Removable fairing over the electronics bay of a small electric aircraft. It carries no flight loads.

Datum: x aft from the spinner's tip, y to starboard, z up from the thrust line.
- It continues the body's given outer form from x = 463 to 830 mm, over the wing's trailing edge at x = 496.
- The body ahead ends in a collar that is 3 mm thick and 13 mm long. Three M3 screws pass through it at x = 457: one on top, one on each side at z = −2.
- A satellite receiver at x = 660 must see the sky through the part.
- A safety plug, 16 x 8 mm, is pulled out by hand on the port side at x = 480, z = −15.
- Cooling air enters the nose through 250 mm² and must leave here.
- It comes off aft for service. 60 a year.

The receiver rules out metal and carbon, and the double curvature rules out bent sheet. Sintered PA12 lets radio through and needs no mould for 60 a year. With no flight load a wall of 1 mm is enough.

A lip, 1.4 mm thick, slides 12 mm into the body's collar with 0.2 mm of play. It runs over the top and down the sides to z = −9 and is left out below, where the wing lies. Three 8 mm bosses on the lip hold threaded inserts, so the screws can be undone often without wearing the nylon.

The window for the plug is 17 x 9 mm, 0.5 mm a side more than the plug. Three slots of 28 x 9 mm in the rear face open 700 mm², nearly three times the inlets, so the outlet does not choke the air. Behind the trailing edge, and 0.2 mm clear of it, a 1.3 mm wall closes the part against the wing.

The part in FreeCAD (millimetres):

```python
"""Tail cone."""

import math
import FreeCAD as App
import Part
from FreeCAD import Vector

GLUE = 0.05
PLY = 3
SKIN = 0.6
EDGE_T = 2 * SKIN - 0.04  # every trailing edge is closed: the skin's two ends are pressed together, on a bead of adhesive 6 wide
ROOT_CHORD = 328
SPAR_ROOT_X, SPAR_Z, SPAR_SEAT = 266, -44, (0.3, 0.0125)  # the seat in parts of the chord
APEX = (1.02, -0.006)
AEROFOIL = [APEX, (0.635, -0.051), (0.22, -0.051), (0.1, -0.046), (0.034, -0.036), (-0.028, 0.007),
            (0.038, 0.053), (0.12, 0.074), (0.27, 0.08), (0.43, 0.066), (0.635, 0.024), APEX]
FAIRING_WALL = 1
BODY_ROWS = [(38, 24, 24, -24, 0, 2, 2), (80, 43, 41, -37, -6, 2.2, 2.4), (120, 60, 52, -45, -16, 2.3, 3),
             (168, 73, 62, -51, -26, 2.4, 3.6), (230, 81, 71, -56, -30, 2.4, 4), (320, 84, 76, -58, -30, 2.4, 4.4),
             (430, 83, 70, -58, -30, 2.4, 5), (496, 81, 60, -58, -30, 2.4, 5), (580, 79, 46, -59, -30, 2.4, 4.4),
             (680, 78, 30, -60, -30, 2.5, 3.8), (760, 76, 16, -57, -28, 2.6, 3.4), (806, 74, 5, -52, -26, 2.8, 3),
             (830, 68, -11, -41, -26, 3, 3)]
NOSE_X, TAIL_X = BODY_ROWS[0][0], BODY_ROWS[-1][0]
TAIL_SEAM = 463
TAIL_LAP = 12
COLLAR = 3
DECK_Z = -22
DECK_TOP = DECK_Z + PLY
XT60 = (16, 16, 8)
ARMING_AT = (480, -74)


def sin(degrees):
    return math.sin(math.radians(degrees))


def cos(degrees):
    return math.cos(math.radians(degrees))


def block(xs, ys, zs):
    """A box between two values on each axis."""
    (x0, x1), (y0, y1), (z0, z1) = sorted(xs), sorted(ys), sorted(zs)
    return Part.makeBox(x1 - x0, y1 - y0, z1 - z0, Vector(x0, y0, z0))


def peg(diameter, z0, z1, place):
    """A cylinder along the z axis of a place."""
    origin, z_dir = place
    return Part.makeCylinder(diameter / 2, z1 - z0, origin + z_dir * z0, z_dir)


def wing_point(u, v):
    """A point of the wing's root section."""
    return Vector(SPAR_ROOT_X + (u - SPAR_SEAT[0]) * ROOT_CHORD, 0, SPAR_Z + (v - SPAR_SEAT[1]) * ROOT_CHORD)


LOW_SLOPE, TOP_SLOPE = ((APEX[1] - v) / (APEX[0] - u) for u, v in (AEROFOIL[1], AEROFOIL[-2]))
AHEAD = EDGE_T / (LOW_SLOPE - TOP_SLOPE) / ROOT_CHORD  # the section is cut square where its rear wedge is EDGE_T deep
TRAILING = wing_point(APEX[0] - AHEAD, APEX[1] - TOP_SLOPE * AHEAD)
TRAILING_X, TRAILING_Z = TRAILING.x, TRAILING.z


def body_row(x):
    """The body's sizes at x, on curves through the rows that never overshoot them."""
    rates = [[(v - u) / (b[0] - a[0]) for u, v in zip(a, b)] for a, b in zip(BODY_ROWS, BODY_ROWS[1:])]
    slopes = [rates[0], *([2 * p * q / (p + q) if p * q > 0 else 0 for p, q in zip(a, b)] for a, b in zip(rates, rates[1:])), rates[-1]]
    k = min(max(sum(row[0] <= x for row in BODY_ROWS) - 1, 0), len(rates) - 1)
    h = BODY_ROWS[k + 1][0] - BODY_ROWS[k][0]
    t = (x - BODY_ROWS[k][0]) / h
    return [(1 + 2 * t) * (1 - t) ** 2 * a + t * (1 - t) ** 2 * h * p + t * t * (3 - 2 * t) * b + t * t * (t - 1) * h * q
            for a, b, p, q in zip(BODY_ROWS[k], BODY_ROWS[k + 1], slopes[k], slopes[k + 1])][1:]


def half_width(x, z):
    width, top, _, mid, full, _ = body_row(x)
    return width * (1 - ((z - mid) / (top - mid)) ** full) ** (1 / full)


def body_points(x, inset=0, wall=0, count=32):
    """Points round the section at x, as y and z. inset is measured in the section, wall square to the skin."""
    width, top, bottom, mid, full_above, full_below = body_row(x)
    less = [inset + wall * math.hypot(1, b - a) for a, b in zip(body_row(x - 0.5), body_row(x + 0.5))]
    points = []
    for k in range(count):
        c, s = cos(360 * k / count), sin(360 * k / count)
        height, full = (top - mid - less[1], full_above) if s >= 0 else (mid - bottom - less[2], full_below)
        reach = (abs(c) ** full + abs(s) ** full) ** (-1 / full)
        points.append(((width - less[0]) * reach * c, mid + height * reach * s))
    return points


def body_solid(wall=0):
    stations = [*range(NOSE_X, TAIL_X - 40, 24), TAIL_X - 30, TAIL_X - 17, TAIL_X - 7, TAIL_X - wall]
    wires = []
    for x in stations:
        ring = [Vector(x, y, z) for y, z in body_points(x, wall=wall)]
        curve = Part.BSplineCurve()
        curve.interpolate(Points=ring, PeriodicFlag=True, Parameters=[float(k) for k in range(len(ring) + 1)])
        wires.append(Part.Wire([curve.toShape()]))
    return Part.makeLoft(wires, True, False, False, 8)


def hoop_bar(x, inset, x0, x1):
    """The section at x, drawn in arcs, as a bar from x0 to x1."""
    points = [Vector(x0, y, z) for y, z in body_points(x, inset)]
    points.append(points[0])
    arcs = [Part.Arc(*points[k:k + 3]).toShape() for k in range(0, len(points) - 2, 2)]
    return Part.Face(Part.Wire(arcs)).extrude(Vector(x1 - x0, 0, 0))


def across(xs, zs=(-100, 100)):
    """A slab right through the body."""
    return block(xs, (-100, 100), zs)


TAIL_SCREW_X, TAIL_SCREW_Z, TAIL_INSERT_DEPTH = TAIL_SEAM - TAIL_LAP / 2, -2, 2.8
TAIL_SCREWS = [(Vector(TAIL_SCREW_X, 0, body_row(TAIL_SEAM)[1] - 1.2), Vector(0, 0, 1)),
               *((Vector(TAIL_SCREW_X, side * (half_width(TAIL_SEAM, TAIL_SCREW_Z) - 1.2), TAIL_SCREW_Z), Vector(0, side, 0)) for side in (1, -1))]


def wing_saddle():
    """The room for the wing's rear end, and all that is below it."""
    end = TRAILING + Vector(-TOP_SLOPE, 0, 1).normalize() * (GLUE / 2)
    front = end - Vector(1, 0, TOP_SLOPE) * 60
    outline = [(front.x, -100), (front.x, front.z), (end.x, end.z), (end.x, TRAILING_Z - 0.2),
               (TRAILING_X + 0.2, TRAILING_Z - 0.2), (TRAILING_X + 0.2, -100), (front.x, -100)]
    wire = Part.makePolygon([Vector(x, -100, z) for x, z in outline])
    return Part.Face(wire).extrude(Vector(0, 200, 0))


def body_shell(wall):
    """The skin behind the seam with the collar and the rib that stand on its inside."""
    collar = across((TAIL_SEAM, TAIL_SEAM + 3)).cut(hoop_bar(TAIL_SEAM, COLLAR + 1.8, TAIL_SEAM - 1, TAIL_SEAM + 4))
    rib = across((TRAILING_X, TRAILING_X + 1.5), (-100, TRAILING_Z))
    hollow = body_solid(wall).cut(collar).cut(rib)
    shell = body_solid().cut(hollow).cut(wing_saddle())
    return shell.common(across((TAIL_SEAM, TAIL_X + 1)))


def outlet(y, z, length, height):
    """A slot through the tail's end."""
    x, r, c = TAIL_X - 3, height / 2, (length - height) / 2
    a, b = Vector(x, y - c, z - r), Vector(x, y + c, z - r)
    d, e = Vector(x, y + c, z + r), Vector(x, y - c, z + r)
    wire = Part.Wire([Part.LineSegment(a, b).toShape(),
                      Part.Arc(b, Vector(x, y + c + r, z), d).toShape(),
                      Part.LineSegment(d, e).toShape(),
                      Part.Arc(e, Vector(x, y - c - r, z), a).toShape()])
    return Part.Face(wire).extrude(Vector(6, 0, 0))


lip = hoop_bar(TAIL_SEAM, COLLAR + 0.2, TAIL_SEAM - TAIL_LAP, TAIL_SEAM + 1)
lip = lip.cut(hoop_bar(TAIL_SEAM, COLLAR + 1.6, TAIL_SEAM - TAIL_LAP - 1, TAIL_SEAM + 2))
lip = lip.cut(across((0, TAIL_X), (-100, TAIL_SCREW_Z - 7)))
lip = lip.multiFuse([peg(8, -9, -TAIL_INSERT_DEPTH, place) for place in TAIL_SCREWS]).removeSplitter()
for place in TAIL_SCREWS:
    for d, z in ((4, -10), (5, -TAIL_INSERT_DEPTH)):
        lip = lip.cut(peg(d, z, 5, place))

part = body_shell(FAIRING_WALL).fuse(lip).removeSplitter()
length, width, height = XT60[1] + 1, 30, XT60[2] + 1
part = part.cut(Part.makeBox(length, width, height, Vector(ARMING_AT[0] - length / 2, ARMING_AT[1] - width / 2,
                                                           DECK_TOP + XT60[2] / 2 - height / 2)))
for y in (-36, 0, 36):  # outlets of the cooling air
    part = part.cut(outlet(y, BODY_ROWS[-1][4], 28, 9))

result = part.removeSplitter()
Part.show(result)
```
